Across the front of a slide stainer, this beam carries the rail for the front end of a moving arm, which loads it with about 30 N anywhere along the stroke. Depths are from the machine's front plane, heights from the beam's seats.

- Seats: one on each side frame; M4 screws 494 mm from the middle, at depths 26 and 41.
- Rail: 12 mm wide, 792 long, centred 52 right of the middle at depth 40; its top face of support at height 6; eleven M3 screws at 75 mm pitch.
- Closing strip: M3 screws from above at depth 12, at 160 and 480 to each side, seated at height 20.
- Five sensor brackets underneath: M3 pairs 31 apart at depth 35, centred at -402, -335.5, 196.5, 263 and 329.5.

Drawers pass 3.5 mm below. Solvent vapour is present. Quantity: 200 a year.

Drawers below and the closing strip above leave only 20 mm of height for a 988 mm span. An aluminium angle, 40 x 20 x 6 mm, fills it: the wide leg carries the rail, and the upright one stiffens the beam and carries the strip. It is 6061-T6, sawn to 1008 mm, drilled, tapped and anodised.

The upright leg matters. A flat 40 x 6 bar has 720 mm⁴ and would sag 12 mm under 30 N at mid-span. The angle has about 8,300 mm⁴ about its level axis. Being lopsided, it also bends sideways if left free, and then only 8,300 - 10,600² / 50,200, or about 6,100 mm⁴, counts (10,600 is its product of inertia, 50,200 its stiffness sideways): 30 x 988³ / (48 x 69,000 x 6,100) = 1.43 mm. The steel rail stiffens it further, and I accept what remains.

Rail and bracket threads run through the 6 mm leg, so they are quick to tap. The strip's threads are blind, down into the upright leg. The end holes are plain, for M4 screws into the frames.

The part in build123d (millimetres):

```python
"""Front beam, in its place in the machine: x = 0 is the middle, y = 0 the front plane and z = 0 the floor. Its seats lie at z = 287."""

import math
from build123d import *

X, Y, Z, CUT = Vector(1, 0, 0), Vector(0, 1, 0), Vector(0, 0, 1), Mode.SUBTRACT
SIDES = (-1, 1)
HALF = 525
BACK = 610
TOP = 582
PANEL = 12
INSET = 3
SILL_X, SILL_Z, SILL_TOP, SILL_T = 504, 287, 308, 1
WALL_Y = 566
STEEL, THIN, LEG = 2, 1.5, 3  # sheet thicknesses; each bend has an inner radius of one thickness
BASE_Z = 36
RIM_Z = 106
UPPER_X, FRAME_X = HALF - INSET, HALF - PANEL - STEEL  # the side covers above the step, inner face of the side frames
BEZEL_X = -63
BEZEL_TOP = 240
BEZEL_GAP = 5
WINDOW_W = 220
WINDOW_Z = 139
TILT_AT = (PANEL + 4, BEZEL_TOP + BEZEL_GAP / 2)
TILT_X = [BEZEL_X + s * 140 for s in SIDES]
PITCH, ROW_PITCH = 66.5, 146
COLUMNS = [-402 + k * PITCH for k in range(12)]
ROWS = [125 + k * ROW_PITCH for k in range(3)]
LOAD = COLUMNS[:2]
UNLOAD = COLUMNS[9:]
WASH = COLUMNS[7:]
DECK_Z = 113
DECK_HALF = 71
TANK_H = 110
PAN_Y = (ROWS[0] - 69.5, ROWS[0] + 69.5)
PAN_TOP = 132
RACK_Z = 139
WIRE = 1.6
HANGER_RISE = 20
V_SEAT = WIRE / 2 * math.sqrt(2)  # the wire's middle above the root of a V
EAR_Z = DECK_Z + TANK_H + V_SEAT - RACK_Z
DRAWERS = {"load": (sum(LOAD) / 2, PITCH + 8.75), "unload": (sum(UNLOAD) / 3, 1.5 * PITCH + 8.75)}
SLIDE_WALLS = [(x + s * half, s) for x, half in DRAWERS.values() for s in SIDES]  # inner face, and the way out
FRONT_T = 28
RUNNER_T = 10
RUNNER_Y = 34
RUNNER_Z = 61
DRAWER_SENSOR_Y = 180
BASIN_Y = (ROWS[0] + DECK_HALF, 492)
BASIN_Z = 84.5
SPLASH = (25, 250)
MANIFOLD = 25
DRAIN_AT = (-380, 440)
DRAIN_Z = 62
SEAL_T = 1.5
WATER_Z = BASIN_Z - SEAL_T - MANIFOLD / 2
HOSE_X = (420, 480)
VALVE_AT = Vector(HOSE_X[1], 250, WATER_Z)
HOOK_X, HOOK_Y = COLUMNS[0], ROWS[2]
ARM_X = HOOK_X + 105  # outer face of the arm cover
X_RANGE, Y_RANGE, Z_RANGE = (-6, 752), (-295, 3), (-123, 2)
RAIL_H = 13
CARRIAGE_L = 35
ANGLE_T = 6
FRONT_BEAM_Y = (9, 49)
REAR_BEAM_TOP = 270
FRONT_BEAM_TOP, FRONT_RAIL_Y, REAR_RAIL_Y = SILL_Z + ANGLE_T, 40, 502
FRONT_CAR, REAR_CARS = [ARM_X - 24], [ARM_X - 55, ARM_X - 5]
X_BELT_Y, X_MOTOR, X_IDLER, X_TEETH = 532, -450, 483, 36
Y_BELT_Z, Y_MOTOR, Y_IDLER, Y_TEETH, Y_SPACER = 388, 520, 50, 20, 25
ARM_Y = (23, 551)
ARM_Z = (340, 410)
ARM_T = 12
ARM_FACE, Y_RAIL_Z, Y_CAR = ARM_X - THIN - ARM_T, 355, HOOK_Y + 8
HEAD_T = 8
HEAD_Y = (HOOK_Y - 5, HOOK_Y + 50)
HEAD_BACK = ARM_FACE - RAIL_H
HEAD_FACE, Z_RAIL_Y, Z_CAR = HEAD_BACK - HEAD_T, HOOK_Y + 33, 460
TOWER_W = 86
TOWER_Y = HOOK_Y - 82
BLOCK_T = 30
MODULE = 1
PINION_TEETH = 24
HOOK_FACE = HEAD_FACE - RAIL_H - BLOCK_T
GEAR_RACK_H = 12
GEAR_RACK_Z = (367, 507)
GEAR_Y = HOOK_Y + 9
PINION_Z = 375
PITCH_LINE = HOOK_FACE + GEAR_RACK_H - MODULE
PINION_X, Z_MOTOR_Y = PITCH_LINE + MODULE * PINION_TEETH / 2, HEAD_Y[0] - STEEL
CARRY = 117  # lift of a rack in transit
HOOK_V = RACK_Z + EAR_Z + HANGER_RISE + CARRY - V_SEAT
FORK_Z = (RACK_Z + CARRY, RACK_Z + CARRY + 12, HOOK_V + 9, HOOK_V + 23)
CLAMP_X = ARM_X - 30
CLAMP_SCREWS = 15
X_CHAIN = dict(at=(30, 534, BASE_Z), end=ARM_X - 30, high=15, wide=24, r=38)
Y_CHAIN = dict(at=(ARM_X - 9, 230, ARM_Z[1]), end=HOOK_Y - 45, high=10, wide=12, r=15)
HOOD_T = 5
HOOD_R = 170
HOOD_LEAN = 3
HOOD_NOSE = -5
HOOD_CENTRE = (HOOD_NOSE + HOOD_R, TOP - HOOD_R)
LEAN = Vector(0, -math.sin(math.radians(HOOD_LEAN)), math.cos(math.radians(HOOD_LEAN)))  # up the hood's front
OUT = X.cross(LEAN)
KNEE = Vector(0, *HOOD_CENTRE) + OUT * HOOD_R  # where the straight front meets the curve
HANDLE_AT = KNEE - LEAN * 49
HANDLE_L = 96
HINGE_AT = (WALL_Y - 0.5, TOP + 4)
HINGE_X = (-400, 0, 400)
STRUT_FOOT = (520, 345)
FLAG_AT = (474, 517)
BAY_Y = WALL_Y + STEEL
SUPPLY_AT = (-290, 215)
BOARD_AT = (-30, 190)
FAN_AT = (280, 335)
BOARD_T = 1.6
STANDOFF = 6
BOARD_POSTS = [*[(85 * i, 45 * j) for i in SIDES for j in SIDES], (7, -34)]  # the fifth carries the sockets
FAN_T = 25
FAN_HOLES = 105
FAN_POST = 16
FILTER_AT = (FAN_AT[0], 192)
FILTER = (320, 150, 25)
SENSOR_HOLE = (146, 92)


def place(at, z=Z, x=None):
    return Plane(at, x_dir=x, z_dir=z).location


def grid(at, u, v):
    return [Vector(at) + u * (i / 2) + v * (j / 2) for i in SIDES for j in SIDES]


def guide(cars, along, up, travel, pitch):
    first, last = Vector(cars[0]) + along * travel[0], Vector(cars[-1]) + along * travel[1]
    return dict(at=(first + last) / 2, along=along, up=up, length=(last - first).length + CARRIAGE_L - 1, cars=[Vector(c) for c in cars], pitch=pitch)


def rail_holes(g):
    count = int((g["length"] - 16) // g["pitch"])
    return [g["at"] + g["along"] * g["pitch"] * (k - count / 2) for k in range(count + 1)]


GUIDES = {"Front rail": guide([(x, FRONT_RAIL_Y, FRONT_BEAM_TOP) for x in FRONT_CAR], X, Z, X_RANGE, 75),
          "Rear rail": guide([(x, REAR_RAIL_Y, REAR_BEAM_TOP) for x in REAR_CARS], X, Z, X_RANGE, 75),
          "Arm rail": guide([(ARM_FACE, Y_CAR, Y_RAIL_Z)], Y, -X, Y_RANGE, 75),
          "Lift rail": guide([(HEAD_FACE, Z_RAIL_Y, Z_CAR)], Z, -X, Z_RANGE, 25)}
IDLERS = [place((X_IDLER, X_BELT_Y, REAR_BEAM_TOP), Z, -X), place((ARM_FACE, Y_IDLER, Y_BELT_Z), -X, Y)]
CLAMPS = [place((CLAMP_X, X_BELT_Y - X_TEETH / math.pi, REAR_BEAM_TOP + RAIL_H), -Z, -X), place((HEAD_BACK, Y_CAR, Y_BELT_Z - Y_TEETH / math.pi), X, Y)]
MOTORS = [place((X_MOTOR, X_BELT_Y, REAR_BEAM_TOP - ANGLE_T), Z, -Y), place((ARM_FACE - Y_SPACER, Y_MOTOR, Y_BELT_Z), X, -Y), place((PINION_X, Z_MOTOR_Y, PINION_Z), Y, X)]
AIM, PERCH = Vector(0, 1, -1).normalized(), Vector(0, 44.5, SILL_Z - 2 * THIN)  # the axis of the brackets' bend
PERCHES, SENSOR_AT = LOAD + UNLOAD, PERCH + AIM * 2 * THIN + AIM.cross(X) * 10
SENSORS = {**{f"rack {k + 1}": place(SENSOR_AT + X * x, AIM, X if x < 0 else -X) for k, x in enumerate(PERCHES)},
           "load": place((SLIDE_WALLS[1][0], DRAWER_SENSOR_Y, SENSOR_HOLE[1]), -X, -Y), "unload": place((SLIDE_WALLS[2][0], DRAWER_SENSOR_Y, SENSOR_HOLE[1]), X, -Y),
           "x home": place((ARM_X - 78, X_BELT_Y, REAR_BEAM_TOP), Z, -X), "y home": place((ARM_FACE, HEAD_Y[1] - 1, ARM_Z[1] - 6), -X, Y),
           "z home": place((HEAD_FACE, GEAR_Y - 2, GEAR_RACK_Z[1] - 7), -X, -Y), "hood": place((FLAG_AT[0], WALL_Y, FLAG_AT[1]), -Y, -X)}


def on(location, *points):
    return [(location * Pos(p)).position for p in points]


def seats(name, grip):
    g = GUIDES[name]
    return [p for c in g["cars"] for p in grid(c + g["up"] * (RAIL_H + grip), g["along"] * 15, g["along"].cross(g["up"]) * 20)]


def motor_holes(k, grip):
    return on(MOTORS[k], *grid((0, 0, grip), X * 31, Y * 31))  # NEMA 17


def fix(kind, d, length, way, points):
    """Like screws: each has its head's seat at a point, and its head toward way."""
    return [(f"{kind} screw M{d}x{length}" if kind != "Tapping" else f"Tapping screw {d}x{length}", d, length, Vector(way), Vector(p)) for p in points]


def sensor_screws(*names):
    return [s for n in names for s in fix("Cap", 3, 8 if "rack" in n else 10, Plane(SENSORS[n]).z_dir, on(SENSORS[n], (-6, 0, 4.8)))]


FLANGE_Z, POST_Y = BASE_Z + STEEL, PANEL + STEEL
SCREWS = {
    "frames": fix("Button", 4, 6, Z, [(s * 498, y, FLANGE_Z) for s in SIDES for y in (50, 300, 545)]),
    "slide walls": fix("Button", 4, 6, Z, [(x + s * 15, y, FLANGE_Z) for x, s in SLIDE_WALLS for y in (70, 460)]),
    "pan": fix("Button", 4, 6, Y, [(x + s * 15, PAN_Y[0] + THIN, PAN_TOP + 13) for x, s in SLIDE_WALLS[1:3]]),
    "basin": fix("Button", 4, 8, -Y, [(x + PITCH / 2, BASIN_Y[1] - THIN, SPLASH[1] - 10) for x in WASH[::3]]),
    "drain": fix("Button", 4, 8, Y, [(DRAIN_AT[0] + s * 24, BACK + STEEL, DRAIN_Z) for s in SIDES]),
    "valve": fix("Button", 4, 6, Z, [(VALVE_AT.X - 25, VALVE_AT.Y + s * 15, FLANGE_Z) for s in SIDES]),
    "front beam": fix("Button", 4, 10, Z, [(s * 494, y, FRONT_BEAM_TOP) for s in SIDES for y in (26, 41)]),
    "rear beam": fix("Button", 4, 10, Z, [(s * 499, y, REAR_BEAM_TOP) for s in SIDES for y in (514, 540)]),
    **{name: fix("Cap", 3, 8, g["up"], [p + g["up"] * 3.5 for p in rail_holes(g)]) for name, g in GUIDES.items()},
    "front foot": fix("Button", 3, 6, Z, seats("Front rail", LEG)),
    "rear foot": fix("Button", 3, 6, Z, seats("Rear rail", LEG)),
    "head": fix("Cap", 3, 12, -X, seats("Arm rail", HEAD_T + 1)),
    "hook": fix("Cap", 3, 35, -X, seats("Lift rail", BLOCK_T + STEEL)),
    "x motor": fix("Button", 3, 10, Z, motor_holes(0, ANGLE_T)),
    "y motor": fix("Countersunk", 3, 40, X, motor_holes(1, Y_SPACER + ARM_T)),
    "z motor": fix("Button", 3, 6, Y, motor_holes(2, STEEL)),
    "x idler": fix("Button", 4, 8, Z, on(IDLERS[0], (22, 0, LEG), (32, 0, LEG))),
    "y idler": fix("Button", 4, 8, -X, on(IDLERS[1], (22, 0, LEG), (32, 0, LEG))),
    "x clamp": fix("Tapping", 2.9, 9.5, Z, on(CLAMPS[0], *[(s * CLAMP_SCREWS / 2, 5.5, -LEG) for s in SIDES])),
    "y clamp": fix("Tapping", 2.9, 16, -X, on(CLAMPS[1], *[(s * CLAMP_SCREWS / 2, 5.5, -HEAD_T) for s in SIDES])),
    "legs": [s for y, way in zip(ARM_Y, (-Y, Y)) for s in fix("Button", 4, 12, way, [Vector(ARM_FACE + ARM_T / 2, y, z) + way * LEG for z in (350, 400)])],
    "arm cover": fix("Button", 3, 6, X, [(ARM_X, y, z) for y, z in ((33, 388), (60, 364), (335, 404), (335, 368), (524, 377), (543, 390))]),
    "carrier": fix("Button", 3, 6, Y, [(X_CHAIN["end"] + s * 10, ARM_Y[1] + LEG + STEEL, 310) for s in SIDES]),
    "lift bracket": fix("Button", 3, 10, -Y, [(HEAD_BACK - HEAD_T / 2, Z_MOTOR_Y, z) for z in (333, 417)]),
    "guide": fix("Button", 3, 8, Y, [(HEAD_BACK - HEAD_T / 2, HEAD_Y[1] + STEEL, z) for z in (FORK_Z[3] - 58, FORK_Z[3] - 8)]),
    "gear rack": fix("Button", 3, 6, -X, [(HOOK_FACE - STEEL, GEAR_Y, z) for z in (380, 436, 492)]),
    "tower": fix("Button", 3, 8, Y, [(HEAD_BACK - HEAD_T / 2, HEAD_Y[1] + THIN, z) for z in (492, 508)]),
    "cheeks": fix("Button", 3, 5, -Y, [(ARM_X - TOWER_W / 2 + s * 28, TOWER_Y, z) for s in SIDES for z in (468, 492)]),
    "x chain": fix("Button", 3, 6, Z, [Vector(X_CHAIN["at"]) + (-12, 0, 2)]),
    "y chain": fix("Button", 3, 6, Z, [Vector(Y_CHAIN["at"]) + (0, 12, 2)]),
    "perches": fix("Button", 3, 6, -Z, [(x + s * 15.5, 35, SILL_Z - THIN) for x in PERCHES for s in SIDES]),
    "rack sensors": sensor_screws(*list(SENSORS)[:5]), "drawer sensors": sensor_screws("load", "unload"),
    **{name: sensor_screws(name) for name in ("x home", "y home", "z home", "hood")},
    "sill": fix("Button", 3, 6, Z, [(x, FRONT_BEAM_Y[0] + ANGLE_T / 2, SILL_TOP) for x in (-480, -160, 160, 480)]),
    "posts": fix("Button", 4, 8, Y, [(x + s * 15, POST_Y, z) for x, s in SLIDE_WALLS for z in (80, 240)]),
    "corners": fix("Button", 4, 8, Y, [(s * 498, POST_Y, z) for s in SIDES for z in (80, 240)]),
    "tilt fixed": fix("Button", 4, 8, Y, [(x + s * 12, POST_Y, TILT_AT[1] + 13) for x in TILT_X for s in SIDES]),
    "tilt leaves": fix("Button", 4, 8, Y, [(x + s * 12, POST_Y, TILT_AT[1] - 13) for x in TILT_X for s in SIDES]),
    "screen": fix("Button", 4, 8, Y, grid((BEZEL_X, POST_Y, WINDOW_Z), X * (WINDOW_W + 30), Z * 110)),
    **{f"{name} front": fix("Button", 4, 8, Y, grid((x, FRONT_T + STEEL, 177), X * (2 * half - 60), Z * 54)) for name, (x, half) in DRAWERS.items()},
    **{f"{name} strike": fix("Tapping", 2.9, 9.5, Y, [(x + s * 12, FRONT_T + 1.2, BASE_Z + 8) for s in SIDES]) for name, (x, half) in DRAWERS.items()},
    **{f"{name} tray": [c for s in SIDES for c in fix("Button", 4, 5, -X * s, [(x + s * (half - RUNNER_T - STEEL), RUNNER_Y + y, RUNNER_Z) for y in (35, 265)])] for name, (x, half) in DRAWERS.items()},
    "runners": [c for x, s in SLIDE_WALLS for c in fix("Button", 4, 5, X * s, [(x + s * STEEL, RUNNER_Y + y, RUNNER_Z) for y in (60, 280)])],
    "catches": fix("Button", 3, 8, Z, [(x + s * 12, FRONT_T + 10, BASE_Z + 3) for x, half in DRAWERS.values() for s in SIDES]),
    "wall": fix("Button", 4, 6, Y, [(s * 498, BAY_Y, z) for s in SIDES for z in (125, 275, 420)]),
    "supply": fix("Button", 4, 5, -Y, grid((SUPPLY_AT[0], WALL_Y, SUPPLY_AT[1]), X * 150, Z * 50)),
    "board": fix("Button", 3, 6, Y, [(BOARD_AT[0] - x, BAY_Y + STANDOFF + BOARD_T, BOARD_AT[1] + y) for x, y in BOARD_POSTS]),
    "filter box": fix("Button", 4, 6, Y, grid((FILTER_AT[0], BAY_Y + THIN, FILTER_AT[1] - 12), X * (FILTER[0] + 16), Z * 110)),
    "fan": fix("Countersunk", 4, 35, Y, grid((FAN_AT[0], BAY_Y + FAN_POST + FAN_T, FAN_AT[1]), X * FAN_HOLES, Z * FAN_HOLES)),
    "rear panel": fix("Button", 4, 6, Y, [(x, BACK + THIN, z) for z in (RIM_Z - 9, TOP - 13) for x in (-490, -160, 160, 490)]),
    "door": fix("Button", 3, 5, Y, grid((FILTER_AT[0], BACK + 2 * THIN, FILTER_AT[1]), X * (FILTER[0] + 18), Z * 100)),
    "covers": [c for s in SIDES for c in fix("Button", 4, 14, X * s, [(s * UPPER_X, y, z) for y, z in ((80, 227), (180, 227), (480, 267))])],
    "hood leaves": fix("Button", 4, 12, Z, [(x + s * 16, HINGE_AT[0] - 21, TOP + STEEL) for x in HINGE_X for s in SIDES]),
    "wall leaves": fix("Button", 4, 6, Z, [(x + s * 16, HINGE_AT[0] + 21, TOP + STEEL) for x in HINGE_X for s in SIDES]),
    "struts": [c for s in SIDES for c in fix("Button", 5, 8, X * s, [(s * (FRAME_X + STEEL), *STRUT_FOOT)])],
    "handle": fix("Button", 4, 12, -OUT, [HANDLE_AT - OUT * (HOOD_T + 0.8) + X * (s * HANDLE_L / 2) for s in SIDES]),
}
PITCHES, CLEARANCE, SINK = {3: 0.5, 4: 0.7}, {2.9: 3.4, 3: 3.4, 4: 4.5, 5: 5.5}, 2.24  # the head of ISO 10642, in diameters


def block(x, y, z, mode=Mode.ADD):
    with Locations(tuple(sum(span) / 2 for span in (x, y, z))):
        Box(*[abs(b - a) for a, b in (x, y, z)], mode=mode)


def holes(keys, tool, shift=(0, 0, 0), mode=CUT):
    add([place(at - shift, way) * tool(name, d, length) for key in keys for name, d, length, way, at in SCREWS[key]], mode=mode)


def pin(d, length, top=0):
    return Solid.make_cylinder(d / 2, length, Plane((0, 0, top - length)))


def clear(*keys, shift=(0, 0, 0)):
    sunk = lambda d: pin(CLEARANCE[d], 20) + Solid.make_cone(0, SINK * d / 2, SINK * d / 2, Plane((0, 0, -SINK * d / 2)))
    holes(keys, lambda name, d, length: sunk(d) if "Countersunk" in name else pin(CLEARANCE[d], length + 1), shift)


def tap(*keys, beyond=2):
    """Through threads, at their major diameter."""
    holes(keys, lambda name, d, length: pin(d, length + beyond))


def tap_blind(*keys):
    holes(keys, lambda name, d, length: pin(d, length + 1) + pin(d - PITCHES[d], length + 1 + 2 * PITCHES[d]))


with BuildPart() as beam:
    block((-SILL_X, SILL_X), FRONT_BEAM_Y, (SILL_Z, FRONT_BEAM_TOP))
    block((-SILL_X, SILL_X), (FRONT_BEAM_Y[0], FRONT_BEAM_Y[0] + ANGLE_T), (SILL_Z, SILL_TOP - SILL_T))
    clear("front beam")
    tap("Front rail", "perches", beyond=3)
    tap_blind("sill")

result = beam.part
```
